Each live bar of a 400 V busway needs insulation from the earthed metal cell around it. Heights are from the housing's underside, in mm. The bar is 6.5 wide with a round top, and stands from 13 to 39. The cell is 1,025 long and 10.3 wide, with a round roof at 41.5, side walls that end at 9, and grooves 14 wide from 11.8 to 13.8 that can carry the pole. Tap-off blades enter from below, into a bar slot that opens to 5.3 at its foot; fingers must not reach the copper. At mid-length a screw head, 9.1 across, stands 10 to one side, from 9 down to 5, and can locate the part. Above 13, a stop wall stands 10 beyond each end of the cell. A fault presses the bar sideways with 2.9 N/mm and heats it from 95 to 218 °C for a moment. Creepage must be 6.3 or more. Yearly need: 80,000.

The section is constant, so it is extruded in flame-retardant PA6-GF30; the glass keeps its growth near that of aluminium. A hood 1.2 thick surrounds the bar with 0.3 of play a side, thin enough to let heat out, and the cell wall behind it takes the fault force.

Ledges carry the bar's feet, and fins 13 wide rest in the cell's grooves. Below them the legs form a throat 4.6 wide, narrower than the bar's opening, so a blade meets no copper edge. The copper is 10.5 above the mouth. Two more fins on each leg lengthen the surface path to metal.

The feet are 1,073 long. The hood is milled back to 9 beyond the cell at each end, short of the stop wall, which still leaves about 10 of creepage. Notches on both sides fit the screw head, so one part serves every pole and grows from its middle.

The weak point is heat: 218 °C is just under PA6's melting point, and must be tested.

CAD program (CadQuery, mm):

```python
"""Liner."""

import cadquery as cq

HOUSING_LENGTH = 1025
PITCH = 20
END_Y = HOUSING_LENGTH / 2
PLAY = 0.2  # a side, between short pieces
BAR_PLAY = 0.3  # a side, of a conductor in its liner
HEADROOM = 0.5  # over a conductor in its liner
BAR_WIDTH = 6.5
BAR_HEIGHT = 26
BAR_Z = 13
CROWN_Z = BAR_Z + BAR_HEIGHT - BAR_WIDTH / 2  # centre of the fold
LINER_LENGTH = 1073  # at its feet
HOOD_Y = END_Y + 9  # the hood ends here, short of the stop wall
LINER_WALL = 1.2
LINER_BORE = BAR_WIDTH + 2 * BAR_PLAY
LINER_WIDTH = LINER_BORE + 2 * LINER_WALL
LINER_Z = 2.5
LINER_CORNER = 0.4
THROAT = 4.6  # inside the conductor's opening, wherever the conductor lies in its play
THROAT_MOUTH = 5.6
GUIDE_FIN_SPAN = 13
GUIDE_FIN_Z = BAR_Z - LINER_WALL
CREEP_FIN_SPAN = 14
CREEP_FIN_Z = 6
LINER_CROWN_Z = CROWN_Z + HEADROOM - BAR_PLAY  # centre of the hood
SCREW_HEAD_D = 9.1
ANCHOR_NOTCH_D = SCREW_HEAD_D + 2 * PLAY
WEB_Z = 9  # lower edge of the webs between the poles


def arch(width, foot_z, crown_z):
    """A round-topped outline about crown_z, down to foot_z."""
    return (
        cq.Workplane("XZ")
        .moveTo(-width / 2, crown_z)
        .lineTo(-width / 2, foot_z)
        .lineTo(width / 2, foot_z)
        .lineTo(width / 2, crown_z)
        .threePointArc((0, crown_z + width / 2), (-width / 2, crown_z))
        .close()
    )


def liner_leg():
    """The right leg, with a ledge under the copper, a guide fin and two creepage fins."""
    throat_x, mouth_x = THROAT / 2, THROAT_MOUTH / 2
    guide_x, creep_x = GUIDE_FIN_SPAN / 2, CREEP_FIN_SPAN / 2
    foot_z, creep_z = LINER_Z + LINER_WALL, CREEP_FIN_Z + LINER_WALL
    return (
        cq.Workplane("XZ")
        .polyline([
            (throat_x, BAR_Z), (throat_x, CREEP_FIN_Z), (mouth_x, LINER_Z), (creep_x, LINER_Z), (creep_x, foot_z),
            (mouth_x + LINER_WALL, foot_z), (throat_x + LINER_WALL, CREEP_FIN_Z), (creep_x, CREEP_FIN_Z), (creep_x, creep_z),
            (throat_x + LINER_WALL, creep_z), (throat_x + LINER_WALL, GUIDE_FIN_Z), (guide_x, GUIDE_FIN_Z), (guide_x, BAR_Z),
        ])
        .close()
        .extrude(LINER_LENGTH / 2, both=True)
        # All corners but the upper one at the throat
        .edges("|Y and (not (<X and >Z))")
        .fillet(LINER_CORNER)
    )


# The hood is shorter than the legs at each end, to clear the stop wall
hood = (
    arch(LINER_WIDTH, BAR_Z, LINER_CROWN_Z).extrude(HOOD_Y, both=True)
    .cut(arch(LINER_BORE, BAR_Z, LINER_CROWN_Z).extrude(HOOD_Y, both=True))
)
leg = liner_leg()
liner = hood.union(leg).union(leg.mirror("YZ"))

# Notches in the creepage fins for a screw head on either side
notches = (
    cq.Workplane("XY")
    .pushPoints([(-PITCH / 2, 0), (PITCH / 2, 0)])
    .circle(ANCHOR_NOTCH_D / 2)
    .extrude(WEB_Z)
)
liner = liner.cut(notches)

result = liner
```
